Job: to carry a strut's aluminium mounting block on the end of a cross shaft, outside a plastic housing, and turn it with the shaft without play.

Datum: the face where the block seats; depths run inward along the shaft.
- Shaft: 11.96 across, from depth 0.2 inward. It has a 4 mm cross hole at depth 17, for a spring pin 18 long.
- Block: face 30 wide, two M4 screws, 25 apart across the axis, reaching 5 mm past the seat.
- Housing: outer wall at depth 7, with a 20 mm hole round the shaft.
- Bush: its fixed flange, the thrust face, is at depth 25. Leave it a little end play.
- Load: 300 N across the axis, acting 13 mm outside the seat, in any direction.

Swings slowly for hours a day and gets wiped with disinfectant. Needed: 2,000 a year.

Round and stepped, it comes off the lathe from stainless bar; the pin hole and two threads follow in a drill jig.

The hub is 18 mm across. That clears the housing's hole by 1 mm all round, and it equals the spring pin's length, so the pin ends flush. It reaches to depth 24.5, which leaves 0.5 mm to the bush and makes the hub the shaft's end stop.

The disc is 32 mm across and 5 thick, so it ends at depth 5, 2 mm clear of the housing. It covers the block's 30 mm width, and gives the M4 screws their full 5 mm of thread.

The load tips the block with 300 N x 13 mm = 3.9 N m. In the worse direction the block's edge is 15 mm from the screws, so the two together hold 260 N, which is little for M4. The bore has small lead-ins for sliding it on the shaft.

The part in build123d (millimetres):

```python
"""Hip flange."""

from build123d import *

PIN_D = 4  # spring pin through the hub and the shaft
EAR_Y = 106
SHAFT_D = 12
SHAFT_PIN_Y = 115
FLANGE_D, FLANGE_T, FLANGE_HUB, FLANGE_SCREWS = 32, 5, 18, 12.5
BLOCK_Y = 132
SIDES = (-1, 1)


def drill(at, way, d, depth):
    return Solid.make_cylinder(d / 2, depth, Plane(at, z_dir=way))


def turned(profile, bore=0, lead_in=0.3):
    """A piece turned about z from its outside (radius, z), listed from the bottom up."""
    low, high, r = profile[0][1], profile[-1][1], bore / 2
    inside = [(r + lead_in, high), (r, high - lead_in), (r, low + lead_in), (r + lead_in, low)] if bore and lead_in else [(r, high), (r, low)]
    with BuildPart() as piece:
        with BuildSketch(Plane.XZ):
            Polygon(*profile, *inside, align=None)
        revolve(axis=Axis.Z)
    return piece.part


def stepped(low, steps, edge=0.3):
    """The outside of a turned piece from (diameter, upper end) steps, its outer edges broken."""
    points = []
    for k, (d, high) in enumerate(steps):
        r = d / 2
        below, above = (steps[j][0] if 0 <= j < len(steps) else 0 for j in (k - 1, k + 1))
        points += [(r - edge, low), (r, low + edge)] if d - below > 4 * edge else [(r, low)]
        points += [(r, high - edge), (r - edge, high)] if d - above > 4 * edge else [(r, high)]
        low = high
    return points


FLANGE = stepped(EAR_Y + 1.5 - BLOCK_Y, [(FLANGE_HUB, -FLANGE_T), (FLANGE_D, 0)], 0.4)

with BuildPart() as flange:
    add(turned(FLANGE, SHAFT_D))
    add(drill((-FLANGE_HUB, 0, SHAFT_PIN_Y - BLOCK_Y), (1, 0, 0), PIN_D, 2 * FLANGE_HUB), mode=Mode.SUBTRACT)
    add([drill((0, side * FLANGE_SCREWS, 0), (0, 0, -1), 4, FLANGE_T) for side in SIDES], mode=Mode.SUBTRACT)

result = flange.part
```
